Each bank of piano-playing fingers hangs between two end plates under a common top plate. Design the end plate; all four in a robot are to be the same piece, so forty a year.

Coordinates are x (toward the piano) and height above the floor. The top plate's underside is at 725, its front edge here is at x -66, and its countersunk M3 screws come down at x -83.5 and -72. An 8 mm finger shaft passes at (-62, 661), and an 8 mm rod, on which the fingers rest, at (-75, 704). The solenoids' bar butts against the plate's inner face. Its end is 10 x 15, from x -83 to -73 and from 657 to 672, with M3 threads at x -78, heights 661 and 668. The solenoids stand on 3 mm holders on the bar, with their axes at x -94, F sharp's at -123. The end one comes out backward and then sideways past the plate, so up to height 680 the plate's back edge may not lie behind the bar's.

When six notes sound at one end, the shaft pushes up with about 50 N and the bar pulls down with about 40 N, 5 of them from F sharp's solenoid. Shaft and rod must be parallel across the bank. Visible, indoors.

Parallel shafts ask for two accurate holes at a fixed distance, so the plate is milled from aluminium 6061-T6 and both 8.1 mm holes are reamed in one set-up. Both have lead-ins on each face, since all four plates are one piece and the shaft may enter from either side.

Thickness follows from the top screws. They thread into the plate's edge, and 6 mm leaves 1.5 mm of metal on each side of an M3. The threads are 8 deep. The loads are small: shaft and bar pull against each other inside the plate, and only about 10 N is left over, upward. They also tilt the plate about the top plate's front edge, the shaft 4 ahead of it, the solenoids 28 behind and F sharp's 57, with 50 x 4 + 35 x 28 + 5 x 57 = 1465 N mm. The back screw, 17.5 behind that edge, holds this with at most 84 N, and an M3 bears over 1000 N.

The outline runs from x -88 to -45 and from 725 down to 650. Below height 680 the back edge steps in to x -83, flush with the solenoids' bar. Two 3.4 mm holes take the bar's screws.

CAD program (CadQuery, mm):

```python
"""Side plate, drawn flat: x is the brief's x, y the height above the floor, and z runs through the thickness from its middle."""

import cadquery as cq

TAP_DRILL = {3: 2.5, 4: 3.3, 5: 4.2, 8: 6.8, 16: 14}
CLEARANCE = {3: 3.4, 4: 4.5, 5: 5.5, 8: 9}
BLIND = {3: (8, 11), 4: (12, 15), 5: (12, 15)}  # depths of a blind thread and of its tap drill
LEAD_IN = 0.4
PLATE_TOP = 730
PLATE_T = 5
PLATE_Z = PLATE_TOP - PLATE_T
SIDE_T = 6
SIDE_BACK, SIDE_FRONT, SIDE_BOTTOM, SIDE_SCREWS = -88, -45, 650, (-83.5, -72)
PIVOT = (-62, 661)
REST = (-75, 704)
SHAFT_HOLE = 8.1
BAR_TOP = 672
BAR_BACK = -83
BAR_W = 10
BAR_SCREWS = (-4, -11)
BAR_X, SIDE_RELIEF = BAR_BACK + BAR_W / 2, (680, 690)  # the side plates step in to the bar, and let the end solenoid out

BAR_FIXINGS = [(BAR_X, BAR_TOP + z) for z in BAR_SCREWS]

plate = (
    cq.Workplane("XY")
    .polyline([(SIDE_BACK, PLATE_Z), (SIDE_FRONT, PLATE_Z), (SIDE_FRONT, SIDE_BOTTOM), (BAR_BACK, SIDE_BOTTOM),
               (BAR_BACK, SIDE_RELIEF[0]), (SIDE_BACK, SIDE_RELIEF[1])])
    .close()
    .extrude(SIDE_T / 2, both=True)
)
plate = plate.edges("|Z").edges("not(>X or <Y or >Y)").fillet(8)  # the step in to the bar
plate = plate.edges("|Z").edges(">X or <Y").fillet(3)

# shaft holes, with a lead-in at each mouth
plate = plate.faces(">Z").workplane(origin=(0, 0, 0)).pushPoints([PIVOT, REST]).hole(SHAFT_HOLE)
plate = plate.edges("%CIRCLE").edges(cq.selectors.RadiusNthSelector(1)).chamfer(LEAD_IN)

plate = plate.faces(">Z").workplane(origin=(0, 0, 0)).pushPoints(BAR_FIXINGS).hole(CLEARANCE[3])

# blind threads in the top edge, and the tap drill's holes beyond them
for d, depth in zip((3, TAP_DRILL[3]), BLIND[3]):
    plate = plate.cut(
        cq.Workplane("XZ", origin=(0, PLATE_Z, 0))
        .pushPoints([(x, 0) for x in SIDE_SCREWS])
        .circle(d / 2)
        .extrude(depth)
    )

result = plate
```
